- Cools a motor that runs at 1,415 rpm, at most 1,500, and is often reversed. It must blow equally well both ways.
- Air enters through a grille behind the fan. It has to leave at the rim, where a cowl turns it forward over the motor.
- Datum: the shaft shoulder at the fan's front; distances run rearward.
- Shaft: 21.99 mm diameter from 0 to 29 mm, overhung from its bearing, with a retaining ring at 24 mm. The key is 6 mm wide and stands 2.5 mm above the shaft.
- The fan is fitted by hand and comes off for bearing changes.
- Room: a fixed shield 5 mm ahead of the datum, the grille's inner face at 42.5 mm, and a cowl 237 mm in inside diameter.
- Sheds at up to 40 °C, with dust and some spray.
- We have a sand foundry and need 300 a year.

Reversing decides the blades: eight straight radial ones, which move the same air in either direction. They stand on the rear of a 4 mm disc, facing the grille, so air drawn in at the middle is thrown out at the rim.

The disc is 176 mm across. That leaves 30.5 mm to the cowl all round, where the air turns forward. The blades reach back to 28 mm, 14.5 mm short of the grille.

Sand casting suits 300 a year. The blades are 4.9 mm thick at the root and taper by 1° a side, so the pattern draws out. A356 keeps the overhung weight low; iron would be 2.7 times as heavy. The rim moves at 13.8 m/s at most, and density times speed squared gives only 0.5 MPa.

The 22 mm bore slides on with 0.01 mm of play. The hub is 24 mm long and fills the space between shoulder and ring. It keeps 5 mm of metal over the keyway's corners. The finished fan is balanced.

CAD program (build123d, mm):

```python
"""Fan."""

from collections import namedtuple
from math import radians, tan
from build123d import *

CUT = Mode.SUBTRACT
UP = (Align.CENTER, Align.CENTER, Align.MIN)
Key = namedtuple("Key", "width height length shaft_depth hub_depth")
STOCK = 3
DRAFT = 1
EDGE = 0.5
FAN_KEY = Key(6, 6, 18, 3.5, 2.8)
FAN_D = 176
FAN_H = 28
FAN_T = 4
FAN_BLADES = 8
FAN_HUB = 40
FAN_HUB_L = 24
FAN_BORE = 22


def disc(d, z0, z1, at=((0, 0),), mode=Mode.ADD):
    with Locations(*[(u, v, z0) for u, v in at]):
        Cylinder(d / 2, z1 - z0, align=UP, mode=mode)


def bore(d, z0, z1, at=((0, 0),)):
    disc(d, z0, z1, at, CUT)


def boss(d, z0, z1, at=((0, 0),), mode=Mode.ADD, draft=2 * DRAFT):
    """A cast cone, d across at z0, that narrows toward z1."""
    radii = [d / 2, d / 2 - abs(z1 - z0) * tan(radians(draft))]
    with Locations(*[(u, v, min(z0, z1)) for u, v in at]):
        Cone(*radii[::1 if z1 > z0 else -1], abs(z1 - z0), align=UP, mode=mode)


def rounded(corners):
    """A polygon of (u, v, radius)."""
    with BuildSketch(mode=Mode.PRIVATE) as sketch:
        with BuildLine():
            Polyline([c[:2] for c in corners], close=True)
        make_face()
        for u, v, *radius in corners:
            if radius:
                fillet(vertices().sort_by_distance((u, v, 0))[0], *radius)
    return sketch.sketch


def turned(profile):
    """The solid of revolution of (r, z, radius)."""
    with BuildPart(mode=Mode.PRIVATE) as body:
        with BuildSketch(Plane.XZ):
            add(rounded(profile))
        revolve(axis=Axis.Z)
    return body.part


def drafted(sketch, z0, z1, angle=DRAFT, edge=0):
    """A cast prism that narrows upward."""
    with BuildPart(mode=Mode.PRIVATE) as body:
        with BuildSketch(Plane.XY.offset(z0)):
            add(sketch)
        extrude(amount=z1 - z0, dir=(0, 0, 1))
        draft(faces().sort_by(Axis.Z)[1:-1], Plane.XY.offset(z0), angle)
        if edge:
            fillet(faces().sort_by(Axis.Z)[-1].edges(), edge)
    return body.part


def keyed_bore(d, length, key):
    add(turned([(0, 0), (d / 2 + EDGE, 0), (d / 2, EDGE), (d / 2, length - EDGE), (d / 2 + EDGE, length), (0, length)]), mode=CUT)
    Box(d / 2 + key.hub_depth, key.width, length, align=(Align.MIN, Align.CENTER, Align.MIN), mode=CUT)


def fan_casting():
    with BuildPart() as casting:
        boss(FAN_D, -STOCK, FAN_T)
        boss(FAN_HUB, 0, FAN_HUB_L + STOCK)
        with BuildSketch(mode=Mode.PRIVATE) as blade:
            SlotCenterPoint((FAN_D / 3, 0), (FAN_D / 2 - 2 * FAN_T, 0), FAN_T + 1)
        blade = drafted(blade.sketch, 0, FAN_H)
        with PolarLocations(0, FAN_BLADES):
            add(blade)
        fillet(edges().filter_by_position(Axis.Z, FAN_T - 0.1, FAN_T + 0.1).filter_by(lambda e: e.length < FAN_D), 3)
    return casting.part


casting = fan_casting()
with BuildPart() as fan:
    add(casting)
    split(bisect_by=Plane.XY)
    bore(FAN_HUB, FAN_HUB_L, FAN_H)
    keyed_bore(FAN_BORE, FAN_HUB_L, FAN_KEY)

result = fan.part
```
